- Job: the turning part of the focus drive in opera glasses. A finger rolls its wheel, and a keyed rod inside rises or sinks.
- Heights are from the foot's shoulder, upwards.
- Foot: M8.5 x 0.5 spigot, 0 to 3.5.
- Bush: the same thread from above, tip at 20.5, shoulder at 24.27. The middle bridge's spot face, 11 mm wide, is at 24.30; the tube turns under it.
- Rod: 5.94 mm shank. Its two-start, right-hand square thread has 5 mm lead, 7.6 mm outside, 6.0 mm root and 1.26 mm ribs, and is 5 mm long. Its lower end travels from 3.5 to 15.5.
- Wheel cladding: eight segments 5.6 mm wide, back at 8.5 mm radius, centred at 16.5, cemented.
- Room: 9 mm radius below 12, 13 mm above.
- Load: 0.35 Nm on the wheel against either stop, up to 440 N along the rod.
- Visible; 1,500 a year.

The long inside thread decides the piece. I turn it from C360 brass, which cuts cleanly and runs well against a steel rod, and plate it with nickel.

The tube is open at both ends. Its M8.5 sockets are bored to 8.0 mm, wider than the 7.7 mm square thread, so the threading tool runs free at each end. The thread grooves are 1.3 mm wide and leave 0.04 mm of flank play. With the rod at its lowest, 3.0 mm of thread is still engaged.

The outside is 10.3 mm, which leaves 0.9 mm of wall over the sockets: 440 N on 27 mm² is 17 MPa. The length of 24.27 mm seats the bush and leaves 0.03 mm under the bridge.

The wheel's hub is part of the tube, so between the finger and the square thread only the cement carries torque. At either stop the rod also drags on the foot or the bush in the direction that unscrews it, so both M8.5 threads are set in thread-locking compound. The hub's floor is 16.8 mm across, between milled flanges 5.8 mm apart. Coves and milled beads lead down to the tube.

The model, in build123d:

```python
"""Focus tube."""

from collections import namedtuple
from math import pi
from build123d import *

Rim = namedtuple("Rim", "radius bottom top")  # a knurled band
PLATE = 3
CELL_H = 4.2
BARREL_H = 26.5
Z_BARREL = CELL_H + PLATE
Z_MIDDLE = Z_BARREL + BARREL_H
PLAY = 0.06  # off the shaft of a running fit
END_PLAY = PLAY / 2  # of the focus column in the middle bridge, each way
FLOAT = 0.4  # end room that takes up the scatter of the sheet's thickness
GLUE = 0.1  # bond line of cream-tinted flexible epoxy
EDGE = 0.3  # broken edges and thread starts
FINE = 0.5  # pitch of the metric fine threads
COLUMN_M = 8.5
ENGAGED = 3  # length of a spigot in its thread
THREADED = ENGAGED + FINE
KNURL_PITCH, KNURL_DEPTH, BULGE = 0.5, 0.2, 0.2  # milled rims, and the rounding of the beaded ones


def back(profile):
    """The profile walked the other way."""
    arcs = [(), *[tuple(-r for r in point[2:]) for point in profile[:0:-1]]]
    return [(*point[:2], *arc) for point, arc in zip(profile[::-1], arcs)]


def core(thread, pitch=FINE):
    """Radius of the bore that takes a thread."""
    return (thread - pitch) / 2


def socket(thread, mouth, end):
    """Profile of a fine inside thread from its mouth to the plain bore behind it."""
    return [(thread / 2, mouth), (thread / 2, end), (core(thread), end)]


def band(radius, bottom, top):
    """Profile of a straight rim or bore."""
    return [(radius, bottom), (radius, top)]


def bead(radius, start, end):
    """Profile of a rounded rim."""
    arc = ((end - start)**2 / 4 + BULGE**2) / (2 * BULGE) * (-1 if end > start else 1)
    return [(radius - BULGE, start), (radius, (start + end) / 2, arc), (radius - BULGE, end, arc)]


ROD_D = 6
LEAD = 5
STARTS = 2
GROOVE_W = 1.3
THREAD_D = 7.6
EXTENDED = 4.5
THREAD_PLAY = 0.1
FOOT_H = 2.1
Z_TUBE = Z_BARREL + FLOAT + FOOT_H
TUBE_D = 10.3
SPOT = 0.3
TUBE_L = Z_MIDDLE + SPOT - END_PLAY - Z_TUBE
WHEEL_Z = 16.5
WHEEL_W = 5.6
HUB_R = 8.4
FLANGE_R, FLANGE_W = 9.4, 0.8
COVE_R, COVE_W, COVE_ARC = 5.4, 1.3, 8
BEAD_R, BEAD_W = 5.8, 1.3
FLANGE_Z = WHEEL_W / 2 + GLUE
BEAD_Z = FLANGE_Z + FLANGE_W + COVE_W
FLANGE_RIMS = [Rim(FLANGE_R, z, z + FLANGE_W) for z in (WHEEL_Z - FLANGE_Z - FLANGE_W, WHEEL_Z + FLANGE_Z)]
BEAD_RIMS = [Rim(BEAD_R, z, z + BEAD_W) for z in (WHEEL_Z - BEAD_Z - BEAD_W, WHEEL_Z + BEAD_Z)]
TUBE_SOCKET = THREADED + 2 * FINE
TUBE_RECESS = TUBE_SOCKET + 2 * FINE


def hub_side(way):
    """Profile from the tube's lower (-1) or upper (1) end over bead and cove to the flange."""
    neck, flange = WHEEL_Z + way * BEAD_Z, WHEEL_Z + way * FLANGE_Z
    return [*band(TUBE_D / 2, TUBE_L * (way > 0), neck + way * BEAD_W), *bead(BEAD_R, neck + way * BEAD_W, neck),
            (COVE_R, neck - way * EDGE), (FLANGE_R, flange + way * FLANGE_W, -way * COVE_ARC), (FLANGE_R, flange)]


def tube_socket(way):
    """Profile of the threaded socket in the same end."""
    end = TUBE_L * (way > 0)
    return [*socket(COLUMN_M, end, end - way * TUBE_SOCKET), (core(COLUMN_M), end - way * TUBE_RECESS),
            ((ROD_D + THREAD_PLAY) / 2, end - way * TUBE_RECESS)]


Z_ROD = Z_TUBE + THREADED + EXTENDED
TUBE_GROOVE = (Z_ROD - Z_TUBE + LEAD / STARTS / 2) % LEAD - LEAD  # lies on the rod's rib


def section(profile):
    """The closed profile as a sketch to revolve."""
    with BuildSketch(Plane.XZ) as sketch:
        with BuildLine():
            for start, end in zip(profile, [*profile[1:], profile[0]]):
                if len(end) == 3:
                    RadiusArc(start[:2], end[:2], end[2])
                elif start[:2] != end:
                    Line(start[:2], end)
        make_face()
    return sketch.sketch


def knurl(radius, bottom, top):
    """The grooves of a milled rim."""
    with BuildPart() as grooves:
        with BuildSketch(Plane.XY.offset(bottom - KNURL_DEPTH)):
            with PolarLocations(radius, round(2 * pi * radius / KNURL_PITCH)):
                RegularPolygon(KNURL_DEPTH, 4)
        extrude(amount=top - bottom + 2 * KNURL_DEPTH)
    return grooves.part


def helical(radius, lead, starts, depth, widths, start, turns):
    """Right-hand grooves, from the radius to a depth further out; the first has its middle at height start on +x."""
    with BuildPart() as turn:
        with BuildLine() as path:
            Helix(lead, lead, radius)
        inner, outer = widths[0] / 2, widths[1] / 2
        add(section([(radius, -inner), (radius + depth, -outer), (radius + depth, outer), (radius, inner)]))
        sweep(path=path.line, is_frenet=True)
    return [Pos(Z=start + k * lead / starts) * turn.part for k in range(turns * starts)]


def square_thread(inner, outer, width, start, turns):
    return helical(inner, LEAD, STARTS, outer - inner, (width, width), start, turns)


with BuildPart() as part:
    channel = [(HUB_R, WHEEL_Z - FLANGE_Z), (HUB_R, WHEEL_Z + FLANGE_Z)]
    revolve(section([*hub_side(-1), *channel, *back(hub_side(1)), *tube_socket(1), *back(tube_socket(-1))]), Axis.Z)
    for groove in square_thread(ROD_D / 2 - EDGE, (THREAD_D + THREAD_PLAY) / 2, GROOVE_W, TUBE_GROOVE, 5):
        add(groove, mode=Mode.SUBTRACT)
    for rim in FLANGE_RIMS + BEAD_RIMS:
        add(knurl(*rim), mode=Mode.SUBTRACT)

result = part.part
```
